This is the front wall of a mobile robot's welded aluminium control cabinet. Sizes: x forward, y across from the centreline, z up from the ground.
- Its outer face is at x 125. The floor's top is at z 409.5. The side walls' inner faces are at y ±357.5 up to z 594, then lean in to ±339 at z 623.
- A robot arm turns close in front. A bay for it, lined with separate 2.5 mm sheets, runs from (x 125, y ±188) back to (x 42, y ±70), from z 562 up, open at the top.
- The lid's underside is at z 631.5. Its foam seal, 10 wide and 2 thick when squeezed, must rest on an unbroken edge, round the bay too.
- The lid's M5 screws come down at x 66, y ±150. There is no access from below.
- A 60 mm cable grommet sits at y 0, z 522.
- 100 a year.

The seal's path decides this wall. It needs a level edge along the front and round the bay, so wall and edge are one sheet of 2.5 mm 5052-H32, which bends and welds well, with a single bend at the top.

The flange is 36 mm deep at the sides. Behind the bay it becomes a land 20 mm wide, so the 10 mm seal has room on both sides. The lid's two screws lie 26 mm from the bay's edge, beyond that land, so the flange grows a rounded ear for each. Self-clinching M5 nuts go into 6.4 mm holes there, because nobody can hold a nut from below.

The bay's opening is 369 mm wide and starts at z 562. Below it the wall stays whole, with the 60 mm cable hole in the middle. The outer edges follow the leaning side walls, ready for welding.

The part in FreeCAD (millimetres):

```python
"""Cabinet front."""

import FreeCAD as App
import Part
from FreeCAD import Vector
from math import atan2, cos, sin, tan

LID_RAIL_Y = 150
LID_RAIL_SCREW_X = (-295, 66)
CAB_X = (-378, 125)
CAB_Y = 360
CAB_Z = (407, 602)
CAB_T = 2.5
LID_Y = 341
LID_Z = 634
CAB_FLANGE, CAB_PORT, CAB_PORT_Z = 36, 60, 522
BAY_X, BAY_Y, BAY_Z, BAY_LAND, BAY_EAR = 42, (70, 188), 562, 20, 10  # its back, its half widths at back and mouth, its floor, the seal's land, and that round a lid screw
LID_GAP = 2
CLINCH = {3: (4.2, 6.3, 1.5), 4: (5.4, 7.9, 2), 5: (6.4, 8.7, 2)}  # self-clinching nuts: hole, body, height


def outline(points):
    """A closed outline through (x, y) or (x, y, size): a corner with a size is rounded."""
    corners = []
    for i, (x, y, *size) in enumerate(points):
        p = Vector(x, y, 0)
        if size:
            a = (Vector(*points[i - 1][:2], 0) - p).normalize()
            b = (Vector(*points[(i + 1) % len(points)][:2], 0) - p).normalize()
            half = a.getAngle(b) / 2
            reach = size[0] / tan(half)
            middle = p + (a + b).normalize() * (size[0] / sin(half) - size[0])
            corners.append((p + a * reach, middle, p + b * reach))
        else:
            corners.append((p,))
    edges = []
    for corner, following in zip(corners, [*corners[1:], corners[0]]):
        if len(corner) == 3:
            edges.append(Part.Arc(*corner).toShape())
        edges.append(Part.LineSegment(corner[-1], following[0]).toShape())
    return Part.Face(Part.Wire(edges))


def both_sides(half):
    """An outline's points on +x, then their mirror images."""
    return [*half, *[(-p[0], *p[1:]) for p in half[::-1]]]


def slab(face, low, high):
    return face.translated(Vector(0, 0, low)).extrude(Vector(0, 0, high - low))


LID_PATH = [(CAB_Y, CAB_Z[1] + 1.5), (LID_Y, LID_Z), (-LID_Y, LID_Z), (-CAB_Y, CAB_Z[1] + 1.5)]
LID_LEAN, LID_UNDERSIDE = atan2(CAB_Y - LID_Y, LID_Z - LID_PATH[0][1]), LID_Z - CAB_T
WALL_TOP, WALL_Y = LID_UNDERSIDE - LID_GAP, CAB_Y - CAB_T


def under_slope(depth, z):
    """The point (y, z) that lies so deep under the lid's sloping side."""
    return (LID_Y + (LID_Z - z) * tan(LID_LEAN) - depth / cos(LID_LEAN), z)


LIP_DEPTH = CAB_T + LID_GAP
LIP_KNEE = LID_PATH[0][1] - LIP_DEPTH / sin(LID_LEAN)
WALL_KNEE, WALL_SHOULDER, FLANGE_Y = LIP_KNEE - CAB_T * tan(LID_LEAN / 2), under_slope(LIP_DEPTH + CAB_T, WALL_TOP - 6)[0], LID_Y - 4
FRONT_NUTS = [(y, LID_RAIL_SCREW_X[1]) for y in (-LID_RAIL_Y, LID_RAIL_Y)]
BAY_SLANT = atan2(CAB_X[1] - BAY_X, BAY_Y[1] - BAY_Y[0])


def bay_line(inset, x):
    """One half of the bay's outline, so far into the cabinet: where its slanted side reaches x, and its back corner."""
    corner = (BAY_X - inset, BAY_Y[0] + inset * tan(BAY_SLANT / 2))
    return [(x, corner[1] + (x - corner[0]) / tan(BAY_SLANT)), corner]


BAY_MOUTH, BAY_CORNER = bay_line(0, CAB_X[1] - CAB_T)


def make_cabinet_front():
    """Its flange runs on round the bay. The finished wall has x across and y forward, the other way round from the brief; z is the same."""
    on_flange = lambda x, y, *size: (y, x, *size)
    land, edge = bay_line(BAY_LAND, CAB_X[1] - CAB_FLANGE), bay_line(0, CAB_X[1] - 6)
    bend = 2 * CAB_T  # outside radius
    bend_y, bend_z = CAB_X[1] - bend, WALL_TOP - bend

    # upright wall, drawn as (x, z)
    wall = slab(outline(both_sides([
        (WALL_Y, CAB_Z[0] + CAB_T, CAB_T),
        (WALL_Y, WALL_KNEE, CAB_T),
        (WALL_SHOULDER, WALL_TOP - 6),
        (FLANGE_Y, WALL_TOP - 6),
        (FLANGE_Y, bend_z),
    ])), 0, CAB_T)
    wall.Placement = App.Placement(Vector(0, CAB_X[1], 0), App.Rotation(Vector(1, 0, 0), 90))

    # bend between wall and flange
    strip = outline(both_sides([(FLANGE_Y, CAB_X[1] - CAB_T), (FLANGE_Y, CAB_X[1])]))
    strip.translate(Vector(0, 0, bend_z))
    knee = strip.revolve(Vector(0, bend_y, bend_z), Vector(1, 0, 0), 90)

    # flange, with an ear round each lid screw
    flange = slab(outline(both_sides([
        (FLANGE_Y, bend_y),
        (FLANGE_Y, CAB_X[1] - CAB_FLANGE, 4),
        *[on_flange(*p, 10) for p in land],
    ])), WALL_TOP - CAB_T, WALL_TOP)
    ears = []
    for x, y in FRONT_NUTS:
        left, right = x - BAY_EAR, x + BAY_EAR
        tip = Part.Arc(Vector(right, y, 0), Vector(x, y - BAY_EAR, 0), Vector(left, y, 0)).toShape()
        sides = Part.makePolygon([
            Vector(left, y, 0),
            Vector(left, y + 2 * BAY_EAR, 0),
            Vector(right, y + 2 * BAY_EAR, 0),
            Vector(right, y, 0),
        ])
        ears.append(slab(Part.Face(Part.Wire([tip, *sides.Edges])), WALL_TOP - CAB_T, WALL_TOP))
    front = wall.multiFuse([knee, flange, *ears]).removeSplitter()

    # bay, through the wall and then through the flange
    front = front.cut(Part.makeBox(2 * BAY_MOUTH[1], 10, 100, Vector(-BAY_MOUTH[1], CAB_X[1] - 6, BAY_Z)))
    front = front.cut(slab(outline(both_sides([on_flange(*edge[0]), on_flange(*edge[1], CAB_T)])), WALL_TOP - 5, WALL_TOP + 5))

    # port and nuts
    front = front.cut(Part.makeCylinder(CAB_PORT / 2, 10, Vector(0, CAB_X[1] - 5, CAB_PORT_Z), Vector(0, 1, 0)))
    for x, y in FRONT_NUTS:
        front = front.cut(Part.makeCylinder(CLINCH[5][0] / 2, 10, Vector(x, y, WALL_TOP - 5)))
    return front.removeSplitter()


result = make_cabinet_front()
Part.show(result)
```
